Above a roasting spit, a horizontal tube of 32 x 2 mm reaches over from the side and ends, cut square, 26 mm short of the spit's axis. A round socket, ground to 21.95 mm, steadies the spit's tip. It must slide straight up and down on the spit's axis, by 100 mm, and be held at any height by an M5 thumb screw from the rear. This piece closes the tube and guides the socket. The knife can push the socket sideways with 300 N, acting 139 mm below the tube's axis, and the spit's tip should not wander more than about 0.3 mm from play in the guide. The air is hot and fatty, and the piece is wiped daily. 300 a year.

A hole through the tube itself would guide the socket on two edges only 2 mm thick. A solid end gives a guide up to 32 mm long, so I turn one from 304 bar to the tube's own 32 mm.

A spigot 27.7 mm across and 10 mm long centres it in the tube's 28 mm bore for welding, and the joint can be ground flush. The body runs 16 mm past the spit's axis, which leaves 5 mm of metal round the outside of the 22 mm guide hole. The M5 thread for the thumb screw uses that 5 mm.

Welding would tilt a finished hole, so the guide is drilled and reamed afterwards, upright, with the support held as it will stand. Fore and aft the round body guides over only 23 mm, so 0.05 mm of play lets the socket move about 0.3 mm at the spit's tip.

The part in CadQuery (millimetres):

```python
"""Support cap. The solid end of the support, along z from the socket's axis, with y up and x to the rear. It guides the socket in a reamed hole."""

import cadquery as cq

TUBE_D, TUBE_WALL = 32, 2
SUPPORT_END = 16
SUPPORT_JOINT, SUPPORT_SPIGOT = -26, 10  # the solid end is welded in and ground flush
SOCKET_D = 22


def support_cap_blank():
    r, spigot, root = TUBE_D / 2, TUBE_D / 2 - TUBE_WALL - 0.15, SUPPORT_JOINT - SUPPORT_SPIGOT
    return (
        cq.Workplane("XZ")
        .polyline([
            (0, root),
            (spigot - 1, root),
            (spigot, root + 1),
            (spigot, SUPPORT_JOINT),
            (r, SUPPORT_JOINT),
            (r, SUPPORT_END - 0.5),
            (r - 0.5, SUPPORT_END),
            (0, SUPPORT_END),
        ])
        .close()
        .revolve(360, (0, 0), (0, 1))
    )


socket_hole = cq.Workplane("XZ").circle(SOCKET_D / 2).extrude(TUBE_D, both=True)
screw_hole = cq.Workplane("YZ").circle(5 / 2).extrude(TUBE_D)  # for the socket's screw

cap = support_cap_blank().cut(socket_hole).cut(screw_hole)

result = cap
```
